Two contact carriers slide up and down in a channel of a PBT-GF30 contact block. The channel is open at the front. Your part closes it for good, so that the carriers stay in their track and loose wire cores stay out.

Take the block's front face as datum. The channel is 7.0 wide there and runs the block's full height of 46.2. The carriers' front faces lie 5.0 behind the datum; they must slide freely but not tip forward. Walls of the block meet the channel from both sides, at the ends, the middle and halfway between. In the gaps between them are contacts at 24 V.

Screw terminals start 4.45 to each side of the channel's centre, and their faces stand 1.2 in front of the datum. Between them, on the middle walls and the halfway ones, the block has ribs that start 4.4 to each side of the centre and stand 4.7 in front of the datum. Forces are a few newtons. The air is warm and dry. 30,000 a year.

The carriers run 5 mm below the face, so a flat strip would let them tip. I make the lid a trough: its body reaches 4.7 mm into the channel and leaves them 0.3 mm. It is 6.8 mm wide in the 7.0 mm channel, so it finds its own place sideways. The channel is open at both ends, so the welding fixture must place the lid lengthwise.

A flange 8.4 mm wide and 1 mm thick rests on the block's walls at both sides. It ends 0.2 mm short of the ribs and 0.25 mm short of the terminals, and stays below the terminals' faces.

The trough is hollow from the front, which leaves walls and floor of 1.2 mm instead of a solid bar that would sink and warp. The lid is moulded from the block's own PBT-GF30, so it can be welded on by ultrasound, with no screws in a crowded place. The horn must fit between the ribs, which are 8.8 mm apart. On a flat underside the weld would have no point at which to start melting, so the flange has a pointed ridge along each side, 0.4 mm high, 0.46 mm wide at its foot and 3.85 mm from the centre, over the middle of the 0.7 mm that rests on the walls. Melted and spread over those 0.7 mm, a ridge is 0.13 mm thick. The flange then stands at most 1.13 mm in front of the datum, still below the terminals' faces, and the carriers have at most 0.43 mm. The mould is two plain halves that part behind the flange.

The part in build123d (millimetres):

```python
"""Block lid. A trough that shuts the channel, and keeps the carriers in it.

The front is towards -y, and the block's front face, the datum, lies at y = -16.5.
x runs across the channel from its centre, and z along it from its middle.
"""

from build123d import *

DRAFT = 0.6
LID_L = 45.8
PAD_Y = -17.7
LID_Y = -11.8
CARRIER_W = 6
TERMINAL_T = 1.2
RIDGE_AT, RIDGE_W, RIDGE_H = 3.85, 0.46, 0.4  # from the channel's centre, over the middle of what rests on the walls
CUT, ASIDE = Mode.SUBTRACT, Mode.PRIVATE


def drafted(sketch, plane, depth, draft=DRAFT):
    """The sketch on that plane, narrowing as it is drawn out along the plane's normal."""
    return plane * extrude(sketch, depth, dir=(0, 0, 1), taper=draft, mode=ASIDE)


def along_y(sketch, y0, y1, draft=DRAFT):
    """The sketch (x, z) at y0, narrowing towards y1."""
    plane = Plane.XZ.offset(-y0)
    solid = drafted(sketch, plane, abs(y1 - y0), draft)
    return solid if y1 < y0 else solid.mirror(plane)


def panes(*spans, r=0.5):
    """Rounded rectangles (x0, x1, y0, y1), each with its mirror image in x."""
    with BuildSketch() as sketch:
        for x0, x1, y0, y1 in spans:
            with Locations(*{(side * (x0 + x1) / 2, (y0 + y1) / 2) for side in (-1, 1)}):
                RectangleRounded(x1 - x0, y1 - y0, r)
    return sketch.sketch


front, half_w, half_h = PAD_Y + TERMINAL_T, CARRIER_W / 2 + 0.4, LID_L / 2
with BuildPart() as lid:
    add(along_y(panes((-half_w - 0.8, half_w + 0.8, -half_h, half_h)), front, front - 1))
    add(along_y(panes((-half_w, half_w, -half_h, half_h)), front, LID_Y))
    add(along_y(panes((1.2 - half_w, half_w - 1.2, 1.2 - half_h, half_h - 1.2)), front - 1, LID_Y - 1.2), mode=CUT)
    with BuildSketch():  # the ridges under the flange, which melt where they meet the walls
        with Locations((-RIDGE_AT, front), (RIDGE_AT, front)):
            Polygon((-RIDGE_W / 2, 0), (RIDGE_W / 2, 0), (0, RIDGE_H), align=None)
    extrude(amount=half_h - 0.3, both=True)  # they end short of the flange's rounded corners

result = lid.part
```
